- A straight barrier on the tilting board of a marble labyrinth. It closes 40 mm of a lane's border.
- Board: 3 mm plywood with two 2.7 mm through holes, 35 mm apart on the barrier's centre line and 17.5 mm from its middle. The underside must stay clear.
- Lane borders are 23 mm apart. Trap holes of 13.5 mm have their centres 11.5 mm from the centre line, on both sides.
- A 12 mm steel ball of 7 g runs into it at up to about 0.6 m/s and must not climb over it.
- Players' fingers brush over the top.
- Dry rooms, 10 to 30 °C. Yearly need: 40.

Forty pieces a year do not pay for a mould, so the barrier is printed in brown resin, pegs down. The supports then mark only the hidden side.

It is 5 mm wide. That leaves 18 mm of free lane for the ball and 2.25 mm of plywood between the barrier and the nearest trap hole. It is 6.5 mm high, just above the ball's centre at 6 mm.

The top edges are rounded by 2.2 mm for the fingers. The ball touches that rounding about 12° above level. A fully springy hit at 0.6 m/s throws it up with 2 × 0.6 × sin 12° × cos 12° = 0.244 m/s. The rolling ball also rubs its way up the barrier, which adds up to 2/7 × 0.6 × (1 − sin 12°) × cos 12° = 0.133 m/s. Together that is 0.38 m/s, or 7 mm high, and it needs 6.5 mm to get over. But such a hit also throws it back into its lane at 0.5 m/s. Only a nearly dead hit leaves it moving forward, and that lifts it with 0.122 + 0.133 = 0.26 m/s, or 3 mm. So it does not climb over.

Two 2.5 mm pegs drop into the board's holes with 0.2 mm of play and are glued. They are 2.8 mm long and end inside the 3 mm board. Their tips are chamfered by 0.3 mm to find the holes.

CAD program (FreeCAD, mm):

```python
"""Maze wall 40."""

import FreeCAD as App
import Part
from FreeCAD import Vector

LEAD_IN = 0.3
WALL_W, WALL_H, WALL_R = 5, 6.5, 2.2
PEG_D = 2.5
PEG_L = 2.8


def slot(a, b, width):
    """A round-ended face around the centre line from a to b."""
    along = (b - a).normalize() * (width / 2)
    side = Vector(-along.y, along.x, 0)
    outline = [
        Part.LineSegment(a - side, b - side),
        Part.Arc(b - side, b + along, b + side),
        Part.LineSegment(b + side, a + side),
        Part.Arc(a + side, a - along, a - side),
    ]
    return Part.Face(Part.Wire([curve.toShape() for curve in outline]))


def maze_wall(runs, origin=(0, 0)):
    """A round-topped wall along centre lines, with a peg under each far end."""
    runs = [[Vector(*p) - Vector(*origin) for p in run] for run in runs]
    bars = []
    for run in runs:
        for a, b in zip(run, run[1:]):
            bars.append(slot(a, b, WALL_W).extrude(Vector(0, 0, WALL_H)))
    wall = bars[0]
    for bar in bars[1:]:
        wall = wall.fuse(bar).removeSplitter()
    top = [e for e in wall.Edges if e.CenterOfMass.z > WALL_H - 0.01]
    wall = wall.makeFillet(WALL_R, top)

    pegs = [
        Part.makeCylinder(PEG_D / 2, PEG_L, p - Vector(0, 0, PEG_L))
        for p in (runs[0][0], runs[-1][-1])
    ]
    wall = wall.multiFuse(pegs).removeSplitter()
    tips = [e for e in wall.Edges if e.CenterOfMass.z < -PEG_L + 0.01]
    return wall.makeChamfer(LEAD_IN, tips)


length = 40

result = maze_wall([[((WALL_W - length) / 2, 0), ((length - WALL_W) / 2, 0)]])
Part.show(result)
```
